Six bearers carry a coffin, each by one bar. Lifting puts up to 490 N upward on a bar, usually at its middle, with a gloved hand round it.

The bar is carried by two flat arms, 70 mm wide and 14 mm thick with fully rounded edges. They are centred 140 mm to each side of the bar's middle and at its mid-height. The arms reach 24 mm forward of the bar's back face. They must never come off when someone pulls.

For storage the bar is pushed back flat against the coffin's side, where it may stand out 45 mm at most. It is handled indoors and in rain. Make 900 a year.

With the arms 280 mm apart, a lift at the middle bends the bar by 245 N × 140 mm = 34 Nm. Knot-free pine, 30 mm deep and 44 mm high, sees about 4 MPa, so the hand decides the section more than strength does. Chamfers of 6 mm on all four long edges take the corners out of the grip. The 210 mm between the arms leaves room for a gloved hand, and the bar runs on 40 mm past each arm.

The arms are glued into routed blind mortises, 70.1 × 14.1 mm and 24 mm deep. The front keeps 6 mm of wood and shows no joint. Glue alone should not hold a pull, so a 6 mm hole comes up from below through each mortise for a cross peg. It stops 8 mm short of the top, and the upper face stays whole.

CAD program (OpenSCAD, mm):

```openscad
// Handle bar.

$fn = 96;

BAR_L = 430;
BAR_T = 30;
BAR_H = 44;
BAR_CHAMFER = 6;
ARM_PITCH = 280;
ARM_W = 70;
ARM_T = 14;
TENON_L = 24;
PEG_D = 6;
PEG_L = 35;
GLUE_LINE = 0.1;

eps = 0.01;

module slot(length, d) {
    hull()
        for (side = [-1, 1])
            translate([side * (length - d) / 2, 0])
                circle(d = d);
}

module bar() {
    translate([0, -BAR_T / 2, 0])
        rotate([90, 0, 90])
            linear_extrude(BAR_L, center = true)
                hull() {
                    square([BAR_T - 2 * BAR_CHAMFER, BAR_H], center = true);
                    square([BAR_T, BAR_H - 2 * BAR_CHAMFER], center = true);
                }
}

module mortises() {
    for (side = [-1, 1])
        translate([side * ARM_PITCH / 2, eps, 0])
            rotate([90, 0, 0])
                linear_extrude(TENON_L + eps)
                    slot(ARM_W + GLUE_LINE, ARM_T + GLUE_LINE);
}

module peg_holes() {
    for (side = [-1, 1])
        translate([side * ARM_PITCH / 2, -TENON_L / 2, -BAR_H / 2 - eps])
            cylinder(h = PEG_L + 1 + eps, d = PEG_D);
}

difference() {
    bar();
    mortises();
    peg_holes();
}
```
